To balance a swinging table, a shaker's drive shaft needs about 1,000 g mm of unbalance opposite its crank pin, at up to 1000 rpm. The weight sits on a 14 mm diameter, turned to 13.98 mm and 9 mm long, above a shoulder; on the pin's side the shaft has a flat 6.2 mm from the axis, 6 mm long and centred 4 mm above the shoulder, for an M4 set screw. A moving hub passes 11 mm above the shoulder. During assembly a 4 mm pin, parallel to the shaft and 17 mm from its axis on the heavy side, must hold the weight while 3 N m is put on the shaft. Yearly need: 3,000.

The height is tight and the radius is free, so the weight is a flat half disc. I cut it by laser from 8 mm S235 plate, which leaves 3 mm below the moving hub, then drill and tap it. A laser can't hold 0.02 mm of play on the shaft through 8 mm of plate, so it cuts the bore to 13 mm only, and I open that up and ream it to 14 H8. The locking hole is drilled too.

A half disc of 30.5 mm radius gives 2/3 x 30.5³ x 8 x 0.00785 = 1,190 g mm. On the other side a lug 28 mm wide and 14 mm deep takes back 28 x 14 x 7 x 8 x 0.00785 = 170, and the locking hole a little more. About 1,000 remains.

The lug is there for the set screw: it gives 7 mm of thread between the bore and the edge, and the screw bears on the shaft's flat. The thread is centred in the thickness, with 2 mm of steel on each side.

The locking hole is 4.1 mm. At 17 mm from the axis, 3 N m puts 176 N on the pin.

The model, in build123d:

```python
"""Counterweight."""

from build123d import *

UP = (Align.CENTER, Align.CENTER, Align.MIN)
SEAT_D = 14
WEIGHT_T = 8
WEIGHT_HUB = 14
WEIGHT_R = 30.5
LOCK_R, LOCK_D = 17, 4.1  # a 4 mm pin through the weight holds the shaft against turning during assembly
radius = WEIGHT_R

with BuildPart() as weight:
    with BuildSketch() as sector:
        Circle(radius)
        split(bisect_by=Plane.XZ)
        Rectangle(2 * WEIGHT_HUB, WEIGHT_HUB, align=(Align.CENTER, Align.MIN))
        fillet(sector.vertices(), 4)
        Circle(SEAT_D / 2, mode=Mode.SUBTRACT)
        with Locations((0, -LOCK_R)):
            Circle(LOCK_D / 2, mode=Mode.SUBTRACT)
    extrude(amount=WEIGHT_T)
    with Locations(Location((0, 0, WEIGHT_T / 2), (-90, 0, 0))):
        Cylinder(2, WEIGHT_HUB, align=UP, mode=Mode.SUBTRACT)

result = weight.part
```
